Each needle bearing in a truck's universal joints needs a barrier that keeps grease in and water and dust out, yet lets old grease escape when new is pumped in. Distances are from the joint's centre, along the trunnion.

- Housing: a groove 22.4 mm across, from 15.3 to 17.3 mm, inside a steel cup. A rim of 21 mm bore closes it on the side towards the centre.
- Trunnion: ground steel, 18 mm across from 13 to 15.8 mm, tapering to 17 mm at 17.3 mm. A shoulder 20 mm across stands at 13 mm.
- Loose needles, 2 mm thick in a race 18.73 mm across, lie just beyond the groove and must not fall out before the cup is fitted over the trunnion's tip.
- Motion: the cup rocks ±18° on the trunnion, 40 times a second.
- Lithium grease, oil splashes, −25 to +80 °C.
- Eight per shaft, 80,000 a year.

Oil and grease point to nitrile rubber, which also stays flexible enough to be snapped past the cup's rim. The ring is compression moulded, with the parting at its end faces so that flash stays off the lip's edge.

The body is 22.8 mm across in a 22.4 mm groove, so it grips without glue, and 1.8 mm thick in a 2 mm width. It overlaps the outer edge of the needles' ends by about 0.3 mm, which keeps them in a loose cup.

The lip has a 17.4 mm bore and presses on the 18 mm land by 0.3 mm a side. It points towards the joint's centre, away from the needles: grease pressure from inside lifts it, while dirt from outside pushes it down. The lip ends 0.8 mm short of the trunnion's shoulder. Its bore flares on both sides of the sealing edge, so it rides up the trunnion's taper when the cup is fitted.

The model, in CadQuery:

```python
"""Seal. A ring that keeps the needles in, and a lip whose flared end rides up the land's cone."""

import cadquery as cq

CUP_FLOOR = 28
RELIEF = 0.5
NEEDLE_L = 9.8
NEEDLE_PLAY = 0.4
POCKET_W = 2
POCKET_R = 0.5
SEAL_D, SEAL_BORE, SEAL_T, LIP_L, LIP_T, LIP_FLARE = 22.8, 17.4, 1.8, 1.5, 0.8, 0.4  # as moulded; the lip points outward, so that old grease lifts it
RACE_TO = CUP_FLOOR + RELIEF - 1
LAND_TO = RACE_TO - NEEDLE_L - NEEDLE_PLAY
POCKET_AT = LAND_TO - POCKET_W


lip, out, top, foot = SEAL_BORE / 2, SEAL_D / 2, POCKET_AT + SEAL_T, POCKET_AT - LIP_L
seal = (
    cq.Workplane("XZ")
    .moveTo(out, POCKET_AT)
    .lineTo(out, top - POCKET_R)
    .tangentArcPoint((out - POCKET_R, top), relative=False)
    .lineTo(lip + LIP_FLARE, top)
    .lineTo(lip + LIP_T, top - LIP_L)
    .lineTo(lip, foot + LIP_T)
    .lineTo(lip + LIP_FLARE, foot)
    .lineTo(lip + LIP_T, foot)
    .lineTo(lip + 2 * LIP_T, POCKET_AT)
    .close()
    .revolve(360, (0, 0, 0), (0, 1, 0))
)

result = seal
```
